This cover closes the underside of a camera quadcopter and carries no flight load. Coordinates are x/y in mm, x right, y forward, z above ground, alike on both sides unless signed.
- Fit inside the upper cover's 1.5 mm wall, outlined 55/189, 72/191, 86/191, 97/177, 97/95, 84.5/82, 84.5/-71, 97/-84, 97/-173, 83.5/-187. Its rim lies at z 155 ahead of y 82, z 227 behind y -71, sloping between.
- M3 screws pierce its end walls at x 40, 5 mm above the rim.
- Complete its half fairings (44 × 40 front, 36 × 42 rear) round 24 mm tubes leaving at 110/±135, on the rim, 20° endward.
- Floor: z 120 to 127.
- Pass leg sockets, 26 × 16, turned 35°, at 59.2/85.4 and 59.2/-155.4, and a camera unit 96 wide over y 112–170, 60 wide to 180, 50 wide back to 72.
- Reach screws at 24/±62, 24/-84, 51.5/±21.5, 25/-125, 25/-169, and left only -58/-50, -58/-90.
- Downward sensor at 0/-61; cooling outlet.
- Outdoors; 200 yearly.

The cover needs only handling strength but stands in the sun, so I mould it in ASA with an even 1.5 mm wall. The sides lean 0.75° to leave the mould.

Its outline lies 1.85 mm inside the upper cover's, which leaves 0.35 mm between the walls at the rim. It laps 2 mm behind the upper wall, and 10 mm at the four end screws, where 4.2 mm holes take pressed-in nuts. The notches clear the tubes by 0.4 mm. Their flanks lean 5°, so the mould halves do not rub there.

One opening, 106 mm wide and 113 mm long, lets the whole camera unit through, so the cover comes off with nothing unplugged. The leg openings are 27 × 17 mm, half a millimetre clear all round. Keys pass 6.5 mm holes, the sensor looks through a 24 × 18 mm window, and fifteen slots 4 mm wide let the air out.

CAD program (CadQuery, mm):

```python
"""Lower shell."""

from math import cos, degrees, radians, sin, tan
import cadquery as cq

ROTOR_X, ROTOR_Y = 402.5, 241.5
SWEEP = 20  # of each arm, off the x axis
FRONT_Z, REAR_Z = 155, 227  # arm axes
FAIRING_AT = 311.5
TUBE_D = 24
TOP_Z, WALL, DRAFT = 252, 1.5, 0.75
BELLY_Z = 125
NOSE_Y, TAIL_Y, WAIST, WAIST_ENDS, SHOULDER = 189, -187, 84.5, (82, -71), 97
BODY_PLAN = [(55, NOSE_Y), (72, 191), (86, 191), (SHOULDER, 177), (SHOULDER, 95), (WAIST, WAIST_ENDS[0]), (WAIST, WAIST_ENDS[1]), (SHOULDER, -84), (SHOULDER, -173), (83.5, TAIL_Y)]
BODY_SECTION = [(-100, 146), (-80, BELLY_Z), (80, BELLY_Z), (100, 146)]
BODY_SIDE = [(-193, 137), (-181, BELLY_Z), (181, BELLY_Z), (196, 140)]
PLAN_R = 4  # the blends at the upright corners
BELLY_R, BELLY_HIP_R = 5, 8  # round the flat belly, and at its four corners
CORNER_R = WALL / 2  # in the shells' inside corners
TUBE_WAY_R, SHUT_OFF = TUBE_D / 2 + 0.4, 5  # the notches for the tubes, and the lean of their flanks at the parting
FAIRINGS, FAIRING_L, FAIRING_EDGE = {1: (22, 20), -1: (18, 21)}, 44, 4.5  # half width and half height, in front and at the rear
NEST, LIP_H, LIP_TAB = WALL + 0.35, 2, 10  # the lower shell nests in the upper one
END_SCREW_X, END_SCREW_RISE, NUT_SHANK = 40, 5, 4.2
PLATE_T = 2
BLOCK_OUT = 15
DECK_Z = FRONT_Z - BLOCK_OUT
LOWER_Z = DECK_Z - PLATE_T
LEG_ROOTS = [(60, 86), (60, -156)]
LEG_TURN = 35
LEG_SLOT = (-1, 26, 16)
ACCESS_D = 6.5
BOARD_SCREWS = (51.5, 21.5)
ESC_X = 24
ESC_Y = 73
ESC_SCREW = 11
COMPUTER_Y = -147
COMPUTER_SCREWS = (25, 22)
RADIO_AT = (-58, -70)
RADIO_SCREW = 20
BELLY_VENTS = [(COMPUTER_Y, 48), (0, 48), (45, 32)]  # middle and length of each row of slots
FLOW = (22, 24, 9)
FLOW_Y = -61
STEADY_Y = 102
STEADY_SCREW = 10
CHIN = [(38, 181), (53, 166), (53, 112), (27, 86), (27, 68)]  # right half of the belly's opening, which passes the whole stabiliser
ARMS = [(1, 1), (-1, 1), (1, -1), (-1, -1)]  # side and end of each
FLIP = cq.Location((0, 0, 0), (1, 0, 0), 180)


def both_x(points):
    return [(side * x, y) for x, y in points for side in (1, -1)]


def corners(x, y, at_y=0):
    return both_x([(x, at_y + y), (x, at_y - y)])


def closed_x(half):
    """The whole outline from its half at +x."""
    return [*half, *[(-x, y) for x, y in half[::-1] if x]][::-1]


def arm_frame(side, end):
    """At the motor on the tube's axis: x outward, z toward the motor."""
    heading = end * (SWEEP if side > 0 else 180 - SWEEP)
    frame = cq.Location((side * ROTOR_X, end * ROTOR_Y, FRONT_Z if end > 0 else REAR_Z), (0, 0, 1), heading)
    return frame if end > 0 else frame * FLIP


def fairing_frame(side, end):
    """At the outer end of the arm's root fairing."""
    return arm_frame(side, end) * cq.Location((-FAIRING_AT, 0, 0))


LEGS = [cq.Location((side * x, y, BELLY_Z), (0, 0, 1), (1 if y > 0 else -1) * (LEG_TURN if side > 0 else 180 - LEG_TURN)) for x, y in LEG_ROOTS for side in (1, -1)]
ESC_SCREWS = [(x, y + d) for x, y in corners(ESC_X, ESC_Y) for d in (ESC_SCREW, -ESC_SCREW)]
RADIO_SCREWS = [(RADIO_AT[0], RADIO_AT[1] + d) for d in (RADIO_SCREW, -RADIO_SCREW)]
UNIT_SCREWS = [*ESC_SCREWS, *RADIO_SCREWS, *corners(*COMPUTER_SCREWS, COMPUTER_Y), *both_x([(STEADY_SCREW, STEADY_Y)]), *corners(*BOARD_SCREWS)]


def outline(points, radius=0.0, inset=0.0):
    wire = cq.Wire.makePolygon([cq.Vector(*p) for p in points], close=True)
    if radius:
        face = cq.Face.makeFromWires(wire)
        wire = face.fillet2D(radius, face.Vertices()).outerWire()
    if inset:
        wire = wire.offset2D(-inset)[0]
    return cq.Sketch().face(wire)


def parting_z(y):
    """The shells part through the front and the rear tubes, and on a slope along the waist."""
    return FRONT_Z + (REAR_Z - FRONT_Z) * min(max((WAIST_ENDS[0] - y) / (WAIST_ENDS[0] - WAIST_ENDS[1]), 0), 1)


def wall_inset(y, z):
    """How far the outside of the lower shell lies within the body's plan."""
    return NEST - (z - parting_z(y)) * tan(radians(DRAFT))


def plan_at(z):
    ring, points = [cq.Vector(*p) for p in closed_x(BODY_PLAN)], []
    for before, corner, after in zip(ring[-1:] + ring, ring, ring[1:] + ring[:1]):
        a, b = [cq.Vector(0, 0, 1).cross(run).normalized() for run in (corner - before, after - corner)]
        point = corner + (a + b) * (wall_inset(corner.y, z) / (1 + a.dot(b)))
        points.append((point.x, point.y))
    return points


def sloped(left, left_flat, right_flat, right, inset):
    """The section of the flat belly, with the slope on each side run on to the top."""
    ends = [(flat[0] + (far[0] - flat[0]) * (TOP_Z - flat[1]) / (far[1] - flat[1]), TOP_Z) for far, flat in ((right, right_flat), (left, left_flat))]
    return outline([left_flat, right_flat, *ends], inset=inset)


def belly(inset):
    """The lower shell's flat belly and its four slopes, all blended."""
    along = cq.Workplane("XZ", origin=(0, 500, 0)).placeSketch(sloped(*BODY_SECTION, inset)).extrude(1000)
    across = cq.Workplane("YZ", origin=(-500, 0, 0)).placeSketch(sloped(*BODY_SIDE, inset)).extrude(1000)
    return (
        along.intersect(across)
        .edges("not #Z").fillet(BELLY_HIP_R - inset)
        .faces("<Z").edges().fillet(BELLY_R - inset)
    )


def creases(shape, top):
    """The edges below the top at which two faces meet at an angle."""
    found = []
    for edge in shape.Edges():
        middle = edge.positionAt(0.5)
        if middle.z > top - 0.001:
            continue
        normals = [face.normalAt(middle) for face in edge.ancestors(shape, "Face").Faces()]
        if degrees(normals[0].getAngle(normals[-1])) > 5:
            found.append(edge)
    return found


def fairing(half_width, half_height, inset, lean):
    lean = radians(lean * DRAFT)
    beyond = cq.Workplane(cq.Plane((-inset, 0, 0), (0, 1, 0), (cos(lean), 0, sin(lean)))).rect(100, 100).extrude(10)
    return (
        cq.Workplane("YZ", origin=(-FAIRING_L, 0, 0))
        .rect(2 * (half_width - inset), 2 * (half_height - inset))
        .extrude(FAIRING_L + 1)
        .edges("|X").fillet(min(half_width, half_height) - 1 - inset)
        .cut(beyond)
        .faces(">X").edges().fillet(FAIRING_EDGE - inset)
    )


def hull(inset=0.0):
    """The skin of the shell with its four root fairings, or the room that lies so far inside it. Where walls meet, the inside corner is rounded with half the wall, and the outside with one wall more."""
    top = REAR_Z + LIP_TAB + 1
    skin = (
        cq.Workplane(cq.Plane((0, 0, top), (-1, 0, 0), (0, 0, -1)))
        .placeSketch(outline(plan_at(top), PLAN_R, inset))
        .extrude(115, taper=DRAFT)
        .intersect(belly(inset))
    )
    skin = skin.newObject(creases(skin.val(), top)).fillet(CORNER_R + WALL - inset)

    fairings = cq.Workplane().newObject(
        [fairing(*FAIRINGS[end], inset, -end).val().moved(fairing_frame(side, end)) for side, end in ARMS]
    )
    above = cq.Workplane(origin=(0, 0, top)).box(500, 600, 50, centered=(True, True, False))
    body = skin.union(fairings).cut(above)

    shells = fairings.shells().vals()
    roots = []
    for edge in creases(body.val(), top):
        middle = cq.Vertex.makeVertex(*edge.positionAt(0.5).toTuple())
        if any(middle.distance(shell) < 0.01 for shell in shells):
            roots.append(edge)
    return body.newObject(roots).fillet(CORNER_R + inset)


def below_parting(rise=0.0):
    return (
        cq.Workplane("YZ", origin=(-150, 0, 0))
        .polyline([*[(y, parting_z(y) + rise) for y in (250, *WAIST_ENDS, -250)], (-250, 0), (250, 0)])
        .close()
        .extrude(300)
    )


def below_lip():
    """The lower shell's rim rises past the parting, and further for the end screws, but not at the fairings."""
    lip = below_parting(LIP_H)
    for y in (NOSE_Y, TAIL_Y):
        tabs = cq.Sketch().push(both_x([(END_SCREW_X, parting_z(y) + LIP_TAB / 2)])).trapezoid(22, LIP_TAB, 65)
        lip = lip.union(cq.Workplane("XZ", origin=(0, y + 30, 0)).placeSketch(tabs).extrude(60))
    for side, end in ARMS:
        frame = fairing_frame(side, end) if end > 0 else fairing_frame(side, end) * FLIP
        wide = FAIRINGS[end][0] + 3
        narrow = wide - 2 * LIP_H / tan(radians(60))
        gap = (
            cq.Workplane("YZ", origin=(-FAIRING_L, 0, 0))
            .polyline([(-narrow, 0), (narrow, 0), (wide, 2 * LIP_H), (-wide, 2 * LIP_H)])
            .close()
            .extrude(2 * FAIRING_L)
        )
        lip = lip.cut(cq.Workplane(obj=gap.val().moved(frame)))
    return lip


def tube_ways():
    """The notches of both shells round a tube: round, with flanks that run out straight to the parting."""
    lean = radians(SHUT_OFF)
    x, y = TUBE_WAY_R * cos(lean), TUBE_WAY_R * sin(lean)
    way = (
        cq.Workplane("YZ", origin=(-5, 0, 0))
        .moveTo(x, y)
        .threePointArc((0, TUBE_WAY_R), (-x, y))
        .lineTo(-TUBE_WAY_R / cos(lean), 0)
        .lineTo(-x, -y)
        .threePointArc((0, -TUBE_WAY_R), (x, -y))
        .lineTo(TUBE_WAY_R / cos(lean), 0)
        .close()
        .extrude(10)
    )
    return cq.Workplane().newObject([way.val().moved(fairing_frame(side, end)) for side, end in ARMS])


def leg_slots(depth, margin=0.0):
    """The openings that the legs' sockets, with their clamps, pass from above."""
    x, length, width = LEG_SLOT
    slot = cq.Workplane().center(x, 0).slot2D(length + 2 * margin, width + 2 * margin).extrude(depth)
    return cq.Workplane().newObject([slot.val().moved(leg) for leg in LEGS])


def belly_openings():
    """For the legs, for a key to reach the screws of the units, for the whole stabiliser to pass, for the flow sensor and the cooling air."""
    depth = LOWER_Z - BELLY_Z + 1
    openings = cq.Workplane(origin=(0, 0, BELLY_Z)).pushPoints(UNIT_SCREWS).circle(ACCESS_D / 2).extrude(depth)
    chin = cq.Workplane(origin=(0, 0, BELLY_Z)).placeSketch(outline(closed_x(CHIN), 5)).extrude(depth)
    flow = (
        cq.Workplane(origin=(0, FLOW_Y, BELLY_Z))
        .rect(FLOW[0] + 2, FLOW[1] - 6)
        .extrude(depth)
        .edges("|Z").fillet(3)
    )
    openings = openings.union(chin).union(flow)
    for y, length in BELLY_VENTS:
        openings = openings.pushPoints([(8 * i, y) for i in range(-2, 3)]).slot2D(length, 4, 90).extrude(depth)
    return openings.union(leg_slots(depth, 0.5))


part = (
    hull()
    .intersect(below_lip())
    .cut(hull(WALL))
    .cut(tube_ways())
    .cut(belly_openings())
)
for y in (NOSE_Y, TAIL_Y):
    part = part.cut(
        cq.Workplane("XZ", origin=(0, y + 3 * WALL, 0))
        .pushPoints(both_x([(END_SCREW_X, parting_z(y) + END_SCREW_RISE)]))
        .circle(NUT_SHANK / 2)
        .extrude(6 * WALL)
    )

result = part
```
